This is the upper half of the mount that holds a quadcopter's motor on the end of its arm, a carbon tube 22 mm across. Origin: where motor axis and tube axis cross; x outward along the tube, z up, mm.

The tube ends at x -37. The motor stands at z 7 on a pilot 14 across and 1 deep, with four M3 threads on a 25 circle, at 45 degrees to x. Three 2.8 mm wires leave the tube and rise into the motor round x -21. The lower half meets this one at z 0 and has M3 threads at (-70, ±15.5) and (27.5, ±17.5). Two M3 leg screws pass through both at (-36, ±15.5).

The motor lifts with 28 N and twists with 0.66 N m. 40 a year, used outdoors.

A thin tube needs an even grip, so the half bore holds it over 37 mm, from x -74 to its end. Over this length the face stands 0.3 mm off the split, so the screws squeeze the tube. The outer end bears on the lower half.

I mill it from 6061-T6 and anodise it. The body is 7 mm high, with a thin half sleeve over the tube that leaves 1.5 mm of wall.

Under the motor a window cut from below leaves a 3 mm plate. Its 4 mm depth holds the heads of the motor's screws, which come from beneath. A 12 mm channel leads the wires from the tube into this window, and a 9 x 13 mm slot lets them rise.

The slot is the weak section: 28 N x 26.5 mm on the remaining 31 x 3 mm gives 16 MPa, even if this plate works alone. A 14.2 mm hole centres the motor's pilot.

CAD program (build123d, mm):

```python
"""Mount top."""

import math
from build123d import *

TUBE_D = 22
M3_CLEAR = 3.4
CLAMP_GAP = 0.3  # each half stands this far off the split, so that the screws squeeze the tube
MOUNT_OUT, MOUNT_IN, MOUNT_W, MOUNT_H, MOUNT_PLATE = 31, 44, 44, 7, 3
WINDOW_FROM, WINDOW_TO = -30, 24
SLEEVE_D, SLEEVE_FROM, SLEEVE_TO = 25, -74, -31
TUBE_END, SEAT_R = -37, 3
LUG_X, LUG_Y, LUG_D = -70, 15.5, 8
LEG_X = -36
END_SCREW_X, END_SCREW_Y = 27.5, 17.5
MOUNT_FILLET = 2.75
CHANNEL_W = 12  # way for the phase wires
WIRE_SLOT_X, WIRE_SLOT_L, WIRE_SLOT_W = -22, 13, 9
CLAMP_SCREWS = [(x, s * y) for x, y in ((LUG_X, LUG_Y), (END_SCREW_X, END_SCREW_Y)) for s in (-1, 1)]
LEG_SCREWS = [(LEG_X, s * LUG_Y) for s in (-1, 1)]
PILOT_D = 14
MOTOR_PCD = 25  # 4 x M3 on 25 mm, the usual pattern of this motor class
BASE = (Align.CENTER, Align.CENTER, Align.MIN)


def both(x, y):
    """Four places, mirrored in both axes."""
    return [(a * x, b * y) for b in (-1, 1) for a in (-1, 1)]


MOTOR_SCREWS = both(MOTOR_PCD / 2 * math.cos(math.pi / 4), MOTOR_PCD / 2 * math.sin(math.pi / 4))


def mount_outline():
    with BuildSketch() as sketch:
        with Locations(((MOUNT_OUT - MOUNT_IN) / 2, 0)):
            RectangleRounded(MOUNT_OUT + MOUNT_IN, MOUNT_W, 3)
        with Locations((SLEEVE_FROM / 2, 0)):
            Rectangle(-SLEEVE_FROM, SLEEVE_D)
        with Locations((LUG_X, 0)):
            SlotCenterToCenter(2 * LUG_Y, LUG_D, rotation=90)
        fillet([v for v in sketch.vertices() if abs(abs(v.Y) - SLEEVE_D / 2) < 0.01 and v.X > LUG_X], MOUNT_FILLET)
    return sketch.sketch


def mount_half():
    """What both halves of a motor mount share; the split lies on z = 0."""
    with BuildPart() as part:
        extrude(mount_outline(), MOUNT_H)
        with BuildSketch(Plane.YZ.offset(SLEEVE_FROM)):
            Circle(SLEEVE_D / 2)
            with Locations((0, MOUNT_H)):
                Rectangle(2 * SLEEVE_D, 2 * SLEEVE_D, align=(Align.CENTER, Align.MAX), mode=Mode.SUBTRACT)
        extrude(amount=SLEEVE_TO - SLEEVE_FROM)
        with Locations(((WINDOW_FROM + WINDOW_TO) / 2, 0)):
            Box(WINDOW_TO - WINDOW_FROM, 2 * MOUNT_W, MOUNT_H - MOUNT_PLATE, align=BASE, mode=Mode.SUBTRACT)
        with Locations((TUBE_END, 0)):
            Box(2 * (WINDOW_FROM - TUBE_END) + 2, CHANNEL_W, MOUNT_H - MOUNT_PLATE, align=BASE, mode=Mode.SUBTRACT)
        with Locations((SLEEVE_FROM, 0)):
            Box(2 * (WINDOW_FROM - SLEEVE_FROM) + 2, 2 * MOUNT_W, CLAMP_GAP, align=BASE, mode=Mode.SUBTRACT)
        with BuildSketch() as seat:
            with Locations((SLEEVE_FROM - 1, 0)):
                Rectangle(TUBE_END + SEAT_R - SLEEVE_FROM + 1, TUBE_D / 2, align=Align.MIN)
            fillet(seat.vertices().group_by(Axis.X)[-1].sort_by(Axis.Y)[-1], SEAT_R)
        revolve(axis=Axis.X, mode=Mode.SUBTRACT)
        with Locations(*LEG_SCREWS):
            Cylinder(M3_CLEAR / 2, MOUNT_H, align=BASE, mode=Mode.SUBTRACT)
    return part.part


with BuildPart() as part:
    add(mount_half())
    with BuildSketch():
        Circle(PILOT_D / 2 + 0.1)
        with Locations(*CLAMP_SCREWS, *MOTOR_SCREWS):
            Circle(M3_CLEAR / 2)
        with Locations((WIRE_SLOT_X, 0)):
            RectangleRounded(WIRE_SLOT_W, WIRE_SLOT_L, 3)
    extrude(amount=MOUNT_H, mode=Mode.SUBTRACT)

result = part.part
```
